This small piece is the sacrificial buffer of a robot's shoulder: it must stand 25 kN, the drive's peak with the loaded arm's weight, and crush in a crash of about 290 J, so that nothing dearer breaks. It plugs into a 6 mm hole, 9 mm deep, in a steel block, where an M3 set screw grips it 3.5 mm down, and the cast aluminium rib that hits it stands 30 mm from the block's face at contact; two of its edges lie only 7.0 and 7.6 mm from the pad's axis. Nothing may reach more than 8.5 mm from its axis, it is replaced by hand through a hatch, and 800 are needed a year.

A piece that must hold 25 kN and then shorten steadily wants a ductile metal in plain compression. It is turned from 6061-T6 bar.

- **Shank:** 13 mm across, so 25 kN gives 188 MPa, under the 240 MPa guaranteed yield. In a crash it thickens as it shortens: its 26 mm hold 3,450 mm³, and at a flow stress of about 310 MPa 290 J shorten it by some 6 mm, with 47 kN on average and 54 kN at the end. This is to be tested.
- **Seat:** round the stem only a ring of 104 mm² touches the block. It bears about 239 MPa, so the pad may bed in slightly. That is accepted in a piece meant to be renewed. At the 54 kN of a crash it is some 520 MPa, and still 370 if the pad's foot thickens as much as the shank, over the 350 or so at which the block (S355) yields, so the block's face may be dented. The crush test must therefore be made with the pad in such a block, and after a crash that face must be looked at before a new pad goes in.
- **Head:** 16 mm across and 4 mm thick, it overhangs the rib's edges a little and bears on 195 of its 201 mm², which brings the pressure on the cast rib down to 25,000 / 195 = 128 MPa. At the 54 kN of a crash it is 277 MPa, over the 200 or so at which the casting (A356-T6) yields, so the rib may be dented. The crush test must therefore be made against a piece of that casting, and after a crash the rib must be looked at before a new pad goes in.
- **Stem:** 8 mm long in the 9 mm hole, so the shoulder seats first and the stem never takes the blow.

The part in CadQuery (millimetres):

```python
"""Stop pad."""

import cadquery as cq

BREAK = 0.4  # broken edge of turned pieces
SLIP = 0.06  # a spigot is so much smaller than its bore

d, length = 13, 30
head, head_h = 16, 4
stem, stem_l = 6, 8
root = 0.5


def pad_section():
    """A stem for the block, the shank that is upset, and a head that spreads the load on the arm's rib."""
    neck = length - head_h
    stem_r = (stem - SLIP) / 2
    return (
        cq.Workplane("XZ")
        .moveTo(0, -stem_l)
        .lineTo(stem_r - BREAK, -stem_l)
        .lineTo(stem_r, -stem_l + BREAK)
        .lineTo(stem_r, 0)
        .lineTo(d / 2, 0)
        .lineTo(d / 2, neck - root)
        .tangentArcPoint((d / 2 + root, neck), relative=False)
        .lineTo(head / 2 - BREAK, neck)
        .lineTo(head / 2, neck + BREAK)
        .lineTo(head / 2, length)
        .lineTo(0, length)
        .close()
    )


pad = pad_section().revolve(360, (0, 0, 0), (0, 1, 0))

result = pad
```
